A cabinet fan draws room air through a replaceable filter, which lies upright in a shallow plastic tray. The user drops in a new one by hand.

Requirements:
- Tray walls, measured at the filter: 88.6 mm apart across the width, 81.8 mm apart in height over the middle 53 mm, and 88.6 mm beyond it.
- Behind it: a ledge all round an opening of 86.7 x 79.7 mm, 0.9 mm wide at the sides, 1 mm along the middle of the top and bottom and 1.4 mm near the corners, and ribs 1.2 mm wide. Take their face as the datum. Four domed screw heads, on a 71.5 mm square about the centre, stand 0.6 mm in front of it.
- In front: the edges of louvre slats, every 7.25 mm, 4.7 mm from the datum. They must hold the filter still.
- 24 m³/h at about 40 Pa of suction in all; coarse dust, class G3; no air past the edges.
- Occasional splashes, −5 to +60 °C.
- 50,000 a year, plus spares.

Sealing at the edges matters most, because air takes the easy way round a filter. I make the mat a little larger than its tray, 89.5 x 82.5 mm, so it presses on the side walls and on the middle of the upper and lower ones, by 0.7 to 0.9 mm overall, and lies on the whole ledge. Near the corners, where the tray is higher, the ledge alone stops the air. At 5 mm thick it is squeezed 0.3 mm by the slats, which holds it without closing its pores. The four screw heads dent its back by 0.6 mm. A slat edge lies opposite each of them, so the felt is squeezed 0.9 mm there, under a fifth of its thickness, which it can take. But the heads press on it to within 1.4 mm of the ledge, near the corners where nothing else seals: check on the first mats that the felt still lies down on the ledge beside them.

The material is a bonded polyester felt of class G3. It does not soak up splashes, and it is springy enough to be pushed in by hand. Steel-rule dies cut it from the roll; the corners have a 1.5 mm radius so that one bent rule can go round them. The outline is symmetrical, so the user can't put it in the wrong way up.

The model, in FreeCAD:

```python
"""Filter mat."""

import FreeCAD as App
import Part
from FreeCAD import Vector

MAT_W, MAT_H, MAT_R, MAT_T = 89.5, 82.5, 1.5, 5  # the lips and the tray walls squeeze it a little

mat = Part.makeBox(MAT_W, MAT_H, MAT_T, Vector(-MAT_W / 2, -MAT_H / 2, 0))
corners = [e for e in mat.Edges if e.BoundBox.ZLength > MAT_T / 2]
mat = mat.makeFillet(MAT_R, corners)

result = mat
Part.show(result)
```
